Four of these carry the motors of a folding pocket quadcopter and are its feet, so 800,000 are needed a year. From an origin on the ground at the fold axis, a 6 × 15 mm motor stands upright at x 14.8 with its base at z 7.7; the hub rests on a flat at z 13.0 and turns on a 4.2 mm post, inside a skirt of 3.98 mm radius behind the axis, where grooves 0.25 mm deep, with flanks at 55°, must hold it at both ends of a 116° swing against 1.3 mN m from the motor. A snap-on cover closes it above z 16.4, two 0.5 mm leads run inside it from the motor's base to the axis and down it with a plug 3.5 mm wide on their end, and a finger may lift the motor end with 10 N.

Holding without an extra spring decides the hub. Two slits free an upright leaf at its back, with a bump 0.53 mm proud. In the groove the leaf stays bent by 0.2 mm, about 0.5 N at an estimated 2.5 N/mm. That gives 0.5 × 4.2 × tan 55° = 3 mN m before friction, over twice the motor's 1.3.

PA6 is tough enough for leaf and leg, and injection moulding suits the number. The hub's bore is 4.35 mm, which fits the post and lets the plug through.

The beam is a trough with 0.8 mm walls. Four ribs, 5.8 mm across, grip the motor above a ledge. The leg below is hollow, so the leads can turn under the motor and rise beside it. A thin loop on the pod takes the cover's hook. The pod's three slots run out at the bottom, and need no slide in the mould.

CAD program (FreeCAD, mm):

```python
"""Arm."""

import math
import FreeCAD as App
import Part
from FreeCAD import Vector

arm_length = 14.8               # fold axis to rotor axis
play = 0.1
least_draft = 0.5
lobe_z = 13.0
cap_r = 4.9
barrel_r = 3.9
barrel_wall, hub_floor = 0.8, 1.3
lead_in = 0.3
post_d = 4.2
post_bore = 2.2
journal_play = 0.15             # on the diameter
leaf_half_angle, slit_width, leaf_foot = 30, 1.0, 0.8  # the detent's upright leaf, at the back of the barrel
bump_z, bump_land, bump_out, bump_flank, bump_round = 18.3, 0.45, 0.53, 55, 0.2
stop_angle = -35                # the skirt's end and the beam's shoulder meet on a radial face, so that the stop doesn't prise the skirt open
tongue_from = 92                # the barrel rises into the cover on both sides from here to the slits
beam_z0, split_z, beam_z1 = lobe_z + play, 16.4, 19.2
beam_root_half, beam_flare, beam_draft = 2.05, 3.5, 1
arm_wall = 0.8
saddle_x, saddle_z = 6.0, 18.3  # slotted cross rib that holds the leads and locates the cover
pod_r = 4.0
pod_z = 6.7
pod_foot_r = 3.75
pod_round = 0.6
slot_width, slot_z = 1.7, 13.9
loop_r, loop_thick, loop_half_angle, loop_z0, loop_bar_z, loop_z1 = 4.8, 0.6, 31, 14.2, 17.7, 18.5
tab_z, tab_half_angle = 14.8, 34  # the cover's tab behind the loop
cheek_to, seam_gap = 50, 1.5    # degrees: the pod's wall steps up beside the loop
hook_width = 2.4
leg_thick, leg_back, leg_front, leg_round, foot_length, foot_r, leg_curve_r = 3.2, 5.0, 2.8, 0.7, 1.7, 1.1, 18
lead_way, lead_way_back, lead_way_front, lead_way_z = 1.5, 3.95, 0.5, 4.9
leg_core_x, leg_core_z = -2.6, 1.5  # the way runs on toward the foot and cores the leg
can_d = 6
motor_z = 7.7
crush_r, motor_tight = 0.4, 0.2  # four ribs grip the can
lead_d = 0.5
lead_run_z = 17.6
leaf_z = beam_z0 + leaf_foot
slit_angle = leaf_half_angle + math.degrees(slit_width / 2 / (barrel_r - barrel_wall / 2))


def lean(height, angle):
    return height * math.tan(math.radians(angle))


def polar(r, angle):
    return Vector(r * math.cos(math.radians(angle)), r * math.sin(math.radians(angle)), 0)


def spun(shape, angle):
    """A copy turned about Z."""
    return shape.rotated(Vector(0, 0, 0), Vector(0, 0, 1), angle)


def turned(profile, start=0, end=360):
    """A body of revolution about Z through (r, z) corners, from one angle to another."""
    corners = [Vector(r, 0, z) for r, z in profile]
    face = Part.Face(Part.makePolygon(corners + corners[:1]))
    return spun(face.revolve(Vector(0, 0, 0), Vector(0, 0, 1), end - start), start)


def ring(r0, r1, z0, z1, start=0, end=360):
    return turned([(r0, z0), (r1, z0), (r1, z1), (r0, z1)], start, end)


def cone(r0, z0, r1, z1):
    return Part.makeCone(r0, r1, z1 - z0, Vector(0, 0, z0))


def block(x0, x1, y0, y1, z0, z1):
    return Part.makeBox(x1 - x0, y1 - y0, z1 - z0, Vector(x0, y0, z0))


def drafted(outline, z0, z1, angle):
    """A prism that has the given convex outline at z0 and narrows toward z1."""
    inset = lean(abs(z1 - z0), angle)
    narrow = []
    for before, corner, after in zip(outline[-1:] + outline[:-1], outline, outline[1:] + outline[:1]):
        a = (corner - before).normalize()
        b = (after - corner).normalize()
        narrow.append(corner + (b - a) * (inset / a.cross(b).Length))
    wires = []
    for points, z in ((outline, z0), (narrow, z1)):
        corners = [Vector(p.x, p.y, z) for p in points]
        wires.append(Part.makePolygon(corners + corners[:1]))
    return Part.makeLoft(wires, True, True)


def tapered(x0, x1, y0, y1, z0, z1, angle=least_draft):
    """A rib or pocket that has the given outline at z0 and narrows toward z1."""
    return drafted([Vector(x0, y0, 0), Vector(x1, y0, 0), Vector(x1, y1, 0), Vector(x0, y1, 0)], z0, z1, angle)


def beam_plan(inset=0.0, x0=0.0, x1=arm_length - 2):
    """The beam seen from above; it widens toward the pod."""
    half = [beam_root_half + lean(x, beam_flare) - inset for x in (x0, x1)]
    return [Vector(x0, -half[0], 0), Vector(x1, -half[1], 0), Vector(x1, half[1], 0), Vector(x0, half[0], 0)]


def beam(inset, z):
    """One half of the beam from the split to z, or with an inset its trough."""
    return drafted(beam_plan(inset), split_z, z, beam_draft)


def stop_shoulder(z):
    """One half of the shoulder at the beam's root, from the split to z."""
    plan = [Vector(0, 0, 0), polar(cap_r, stop_angle), Vector(cap_r + arm_wall, arm_wall / 2 - beam_root_half, 0)]
    return drafted(plan, split_z, z, beam_draft)


def leg():
    """The fin under the pod, about the rotor axis."""
    y = -leg_thick
    heel, toe = Vector(-leg_back + lean(beam_z0, least_draft), y, 0), Vector(-leg_back + foot_length, y, 0)
    front = Vector(leg_front, y, pod_z)
    outline = Part.makePolygon([front, Vector(leg_front, y, pod_z + arm_wall), Vector(0, y, pod_z + arm_wall),
                                Vector(0, y, beam_z0 + play), Vector(-leg_back, y, beam_z0 + play), heel, toe])
    chord = front - toe
    sagitta = leg_curve_r - math.sqrt(leg_curve_r ** 2 - (chord.Length / 2) ** 2)
    middle = (toe + front) * 0.5 + Vector(chord.z, 0, -chord.x).normalize() * sagitta
    curve = Part.Arc(toe, middle, front).toShape()
    fin = Part.Face(Part.Wire(outline.Edges + [curve])).extrude(Vector(0, 2 * leg_thick, 0))
    fin = fin.makeFillet(foot_r, [e for e in fin.Edges if e.CenterOfMass.z < play and abs(e.CenterOfMass.y) < play])
    fin = fin.common(tapered(-2 * leg_back, 2 * leg_back, -leg_thick / 2, leg_thick / 2, beam_z0 + 1, -1))
    # The long edges on both sides, down the back, round the foot and up the front
    rims = []
    for e in fin.Edges:
        c = e.CenterOfMass
        if abs(c.y) > leg_thick / 4 and (c.z < pod_z - play or c.x < play - leg_back and c.z < beam_z0):
            rims.append(e)
    return fin.makeFillet(leg_round, rims)


def arm_room():
    """Barrel bore, trough, the leads' way down the leg, and the bore for the can."""
    bore, seat = barrel_r - barrel_wall, (can_d + play) / 2
    rotor = Vector(arm_length, 0, 0)
    way = tapered(-lead_way_back, lead_way_front, -lead_way / 2 - play / 2, lead_way / 2 + play / 2, split_z - 1, leg_core_z)
    corners = [Vector(leg_core_x, -leg_thick, leg_core_z), Vector(lead_way_front, -leg_thick, leg_core_z),
               Vector(lead_way_front, -leg_thick, lead_way_z)]
    way = way.cut(Part.Face(Part.makePolygon(corners + corners[:1])).extrude(Vector(0, 2 * leg_thick, 0)))
    room = cone(bore - lean(split_z - beam_z0, least_draft), beam_z0 + hub_floor, bore, split_z)
    trough = beam(arm_wall, beam_z0 + arm_wall).common(block(bore - 0.5, arm_length, -pod_r, pod_r, beam_z0, split_z))
    can = turned([(0, motor_z), (seat, motor_z), (can_d / 2 + play, split_z), (0, split_z)], 180, 540)
    return room.fuse(trough).fuse(can.translated(rotor)).fuse(way.translated(rotor))


def spring_gaps():
    """The two round-bottomed slits and the step in the hub's floor that free the detent's leaf."""
    bore, half = barrel_r - barrel_wall, slit_width / 2
    slit = tapered(post_bore / 2, barrel_r + 1, -half - play / 2, half + play / 2, beam_z1, leaf_z)
    slit = slit.makeFillet(0.8 * half, [e for e in slit.Edges
                                        if e.CenterOfMass.z < leaf_z + play and abs(e.CenterOfMass.y) > play])
    step = turned([(0, leaf_z), (bore, leaf_z), (bore + play, beam_z1), (0, beam_z1)], 180 - slit_angle, 180 + slit_angle)
    step = step.makeFillet(0.6, [e for e in step.Edges
                                 if isinstance(e.Curve, Part.Circle) and e.CenterOfMass.z < leaf_z + play])
    return step.fuse(spun(slit, 180 - slit_angle)).fuse(spun(slit, 180 + slit_angle))


def bump():
    """On the leaf's tip, with a ramp on top that lets the skirt down over it."""
    crest_r, top = barrel_r + bump_out, beam_z1 - play
    # Two like flanks and a round crest
    apex = crest_r + bump_round * (1 / math.cos(math.radians(bump_flank)) - 1)
    root = barrel_r - barrel_wall / 2
    half = lean(apex - root, 90 - bump_flank)
    corners = [Vector(-apex, 0, bump_z), Vector(-root, -half, bump_z), Vector(-root, half, bump_z)]
    knob = Part.Face(Part.makePolygon(corners + corners[:1])).extrude(Vector(0, 0, top - bump_z))
    knob = knob.makeFillet(bump_round, [e for e in knob.Edges if e.CenterOfMass.x < -crest_r])
    return knob.cut(turned([(barrel_r - play, top), (crest_r + play, bump_z + bump_land - play), (crest_r + play, top)]))


def saddle():
    """Its slot holds the leads while the cover goes on, so that they twist only on the fold axis."""
    half = beam_root_half + lean(saddle_x, beam_flare) - arm_wall
    stay = tapered(saddle_x, saddle_x + arm_wall + play, -half - 0.2, half + 0.2, beam_z0 + play, split_z)
    stay = stay.fuse(tapered(saddle_x + play / 2, saddle_x + arm_wall + play / 2, -half + play / 2, half - play / 2, split_z, saddle_z, 1.5))
    return stay.cut(block(saddle_x - 1, saddle_x + 2, -1.1 * lead_d, 1.1 * lead_d, lead_run_z - 0.6 * lead_d, beam_z1))


def tab_notch():
    """The notch in the pod's wall behind the latch loop, about the rotor axis."""
    return ring(can_d / 2 - play, loop_r - loop_thick / 2, tab_z, split_z, -tab_half_angle - seam_gap, tab_half_angle + seam_gap)


def crush_ribs():
    """Four ribs between the slots, with a lead-in at the top, about the rotor axis."""
    rib = turned([(0, motor_z), (crush_r, motor_z), (crush_r, slot_z - 1), (play, slot_z), (0, slot_z)])
    rib = rib.translated(Vector((can_d - motor_tight) / 2 + crush_r, 0, 0))
    return [spun(rib, angle) for angle in (45, 135, 225, 315)]


def cheeks():
    """The two steps of the pod's wall beside the loop, about the rotor axis."""
    inner = can_d / 2 + play
    slope = lean(loop_z1 - split_z, 1)
    step = [(inner, split_z), (pod_r, split_z), (pod_r - slope, loop_z1), (inner + slope, loop_z1)]
    start = tab_half_angle + seam_gap
    return [turned(step, start, cheek_to), turned(step, -cheek_to, -start)]


def pod_slots():
    """Three slots that run out at the pod's bottom, about the rotor axis."""
    slot = tapered(pod_r / 2, pod_r + 1, -slot_width / 2 - play / 2, slot_width / 2 + play / 2, pod_z - play, slot_z)
    slot = slot.cut(ring(0, can_d / 2, 0, split_z, 180, 540))
    return [spun(slot, angle) for angle in (-90, 0, 90)]


def make_arm():
    bore = barrel_r - barrel_wall
    slope = lean(split_z - beam_z0, least_draft)
    rotor = Vector(arm_length, 0, 0)
    pod = spun(cone(pod_foot_r, pod_z, pod_r, split_z), 180)
    pod = pod.makeFillet(pod_round, [e for e in pod.Edges if e.CenterOfMass.z < pod_z + play])

    arm = cone(barrel_r - slope, beam_z0, barrel_r, split_z)
    arm = arm.fuse(beam(0, beam_z0)).fuse(stop_shoulder(beam_z0))
    arm = arm.fuse(pod.translated(rotor)).fuse(leg().translated(rotor))
    arm = arm.cut(tab_notch().translated(rotor))
    # Latch loop for the cover's hook; it springs from the foot of the notch
    inner = loop_r - loop_thick
    loop = turned([(pod_r - 0.3, loop_z0 - 0.2), (loop_r - 0.3, loop_z0), (loop_r, tab_z), (loop_r, loop_z1), (inner + 0.2, loop_z1),
                   (inner, loop_z1 - 0.3), (inner, tab_z), (pod_r - 0.3, tab_z)], -loop_half_angle, loop_half_angle)
    loop = loop.cut(block(0, loop_r + 1, -hook_width / 2 - play, hook_width / 2 + play, loop_z0 - 1, loop_bar_z))
    arm = arm.fuse(loop.translated(rotor))
    arm = arm.cut(arm_room())
    for slot in pod_slots():
        arm = arm.cut(slot.translated(rotor))
    for piece in cheeks() + crush_ribs():
        arm = arm.fuse(piece.translated(rotor))
    # The back of the barrel rises into the cover: two tongues that key it, and between them the detent's leaf
    top = beam_z1 - play
    arm = arm.fuse(turned([(bore, split_z), (barrel_r, split_z), (barrel_r - slope, top), (bore + slope, top)], tongue_from, 360 - tongue_from))
    arm = arm.fuse(turned([(bore + 0.3, split_z), (barrel_r, split_z), (barrel_r + slope / 2, bump_z), (barrel_r - play, top), (bore + 0.3, top)],
                          180 - slit_angle, 180 + slit_angle))
    arm = arm.fuse(bump()).fuse(saddle())
    arm = arm.cut(spring_gaps())
    # Bore for the lobe's post; the motor's plug passes through it
    r = (post_d + journal_play) / 2
    arm = arm.cut(turned([(0, beam_z0), (r + lead_in / 2, beam_z0), (r, beam_z0 + lead_in / 2), (r, split_z), (0, split_z)]))
    return arm.removeSplitter()


result = make_arm()
Part.show(result)
```
